A clockwork brake times a camera shutter's slow speeds: a star wheel spins, and a rocking piece lets it past tooth by tooth. Design the rocking piece.

Its pivot is the datum.

- Pivot stud: 2.47 mm diameter, 2.1 mm long.
- Star wheel: 10 teeth, 9.6 mm across the tips, 2 mm thick, centred 7.2 mm from the pivot.
- One side must engage as the other lets go, about 0.45 mm deep.
- Its inertia sets the beat, about 14 ms a tooth.
- For fast speeds the pivot is drawn 1.35 mm away from the star. The case wall, hollow with a 49 mm radius, then lies 2.46 mm behind the pivot. In that position the piece must not tip back into the star, however the camera is held.
- Runs with a trace of watch oil.
- One per shutter, 400 a year.

Two beaks stand 45° either side of the line to the star's centre. The 90° between them is two and a half tooth pitches, so one enters as the other leaves. Their tips lie 4.35 mm from the star's centre; the teeth reach 4.8 mm, which gives the 0.45 mm depth.

The wings are 10.4 mm across. They carry mass far from the pivot, for inertia, and they also solve the tipping. The back follows the case wall and lies 0.25 mm from it when the pivot is drawn away. A wing 5.2 mm out touches after 0.25 / 5.2 rad, or 2.8°, before a beak can reach the star.

It is laser cut from 2 mm 301 spring strip, which suits the repeated blows of the teeth. The pivot is reamed to 2.5 mm, for 0.03 mm of play, and tumbling smooths the edges.

The model, in CadQuery:

```python
"""Pallet. Its pivot is the origin, and the star wheel lies toward -x. Its wings give it the inertia that sets the beat.
When it is lifted they bank on the case's wall, so that neither beak can fall into the star."""

from math import acos, atan2, cos, degrees, radians, sin, sqrt
import cadquery as cq


def at(r, angle):
    return cq.Vector(r * cos(radians(angle)), r * sin(radians(angle)))


def bearing(p):
    return degrees(atan2(p.y, p.x)) % 360


def corner(a, b, opposite):
    """The angle between sides a and b of a triangle."""
    return degrees(acos((a * a + b * b - opposite ** 2) / (2 * a * b)))


def swung(p, pivot, angle):
    arm = p - pivot
    return pivot + at(arm.Length, bearing(arm) + angle)


def reach(pivot, length, angle):
    """The end of an arm; at angle 0 it points at the optical axis."""
    return pivot + at(length, bearing(pivot) + 180 + angle)


WALL_R = 49
BORE_D = 2.5
POST_R = 46
SECTOR_MODULE = 0.4
MODULE = 0.3
SECTOR_Z = 84
WHEEL_Z = 46
PINION_Z = 11
STAR_Z = 10
PALLET_OFF = 7.2
PALLET_LIFT = 6
BEAK_R, BEAK_SPAN, BEAK_ANGLE = 4.35, 2.5, 45  # the span is counted in teeth
SECTOR = at(POST_R, 184)
PALLET_ARBOR = at(46, 248.5)
ARBORS = [SECTOR]
for radius, module, teeth in ((41.3, SECTOR_MODULE, SECTOR_Z), (40.5, MODULE, WHEEL_Z), (38, MODULE, WHEEL_Z)):
    ARBORS.append(at(radius, bearing(ARBORS[-1]) + corner(radius, ARBORS[-1].Length, module * (teeth + PINION_Z) / 2)))
STAR = ARBORS[-1]
PALLET = reach(STAR, PALLET_OFF, 180)
LIFTED = swung(PALLET, PALLET_ARBOR, PALLET_LIFT)
BANK_GAP = 0.25
PALLET_T = 2

centre, way = cq.Vector(-PALLET_OFF, 0), BEAK_SPAN * 180 / STAR_Z
beak = centre + at(BEAK_R, way)
outer = beak + at(2.1, way + BEAK_ANGLE)  # no tooth reaches past this face, however deep the beak drops
back = [(sqrt(WALL_R ** 2 - y ** 2) - LIFTED.Length - BANK_GAP, y) for y in (outer.y, 0)]
side = [(-1.9, 2), beak + at(1.3, way - BEAK_ANGLE), beak, outer, *back]
side = [cq.Vector(p).toTuple()[:2] for p in side]

result = (
    cq.Workplane("XY")
    .polyline(side + [(x, -y) for x, y in side[-2::-1]])
    .close()
    .moveTo(0, 0)
    .circle(BORE_D / 2)
    .extrude(PALLET_T)
)
```
